Pumps, a flow meter, a sensor and a guard hang under a drone's blow-moulded HDPE tank, whose wall is nominally 2.5 mm and must not be pierced. Each fixing point needs a part that stays on the tank for good and offers a flat seat 13 mm below the tank's floor, where a 4.2 x 13 mm tapping screw comes up through a 2.5 mm plate. Allow 50 N in any direction at the seat, with vibration and chemical splashes; thirteen go on each tank, 260,000 a year.

Little sticks to HDPE, so I make the boss of HDPE as well and hot-plate weld it to the floor. The wall stays whole. But the weld melts away about 1 mm of height, and a boss moulded at its finished 13 mm would end up with its seat only about 12 mm below the floor. So I mould it 14 mm high, with the extra 1 mm on the weld side of the foot.

A foot 16 mm across, moulded 3 mm thick and 2 mm thick once welded, gives 200 mm² of weld and spreads the load over the blown wall. Below it the boss is 9.5 mm across, which leaves about 3 mm of plastic round the screw's hole. A sideways 50 N acts 11 mm from the foot: 550 N mm / 83 mm³ = 6.6 MPa, against about 25 MPa for the material.

The screw reaches 10.5 mm into the boss. Its 3.3 mm hole is 11.5 mm deep and stops 1.5 mm short of the weld, so the tip never touches the tank. Every outside face and the hole have draft, and the part leaves a simple two-plate mould without slides. One boss serves all thirteen places.

CAD program (CadQuery, mm):

```python
"""Tank boss."""

import math
import cadquery as cq

TANK_FLOOR = -52
GUARD_RIM = -65
WELD_MELT = 1  # extra height above the tank's floor (z = 0), which melts away in the weld


def peg(d, z0, z1, draft=0):
    """A round of diameter d at z0 that narrows by the draft toward z1."""
    end_radius = d / 2 - abs(z1 - z0) * math.tan(math.radians(draft))
    return (
        cq.Workplane("XZ")
        .polyline([(0, z0), (d / 2, z0), (end_radius, z1), (0, z1)])
        .close()
        .revolve(360, (0, 0), (0, 1))
    )


boss = (
    peg(16, WELD_MELT, -2, 2)
    .union(peg(9.5, -2, GUARD_RIM - TANK_FLOOR, 1))
    .cut(peg(3.3, GUARD_RIM - TANK_FLOOR, -1.5, 0.6))
)

result = boss
```
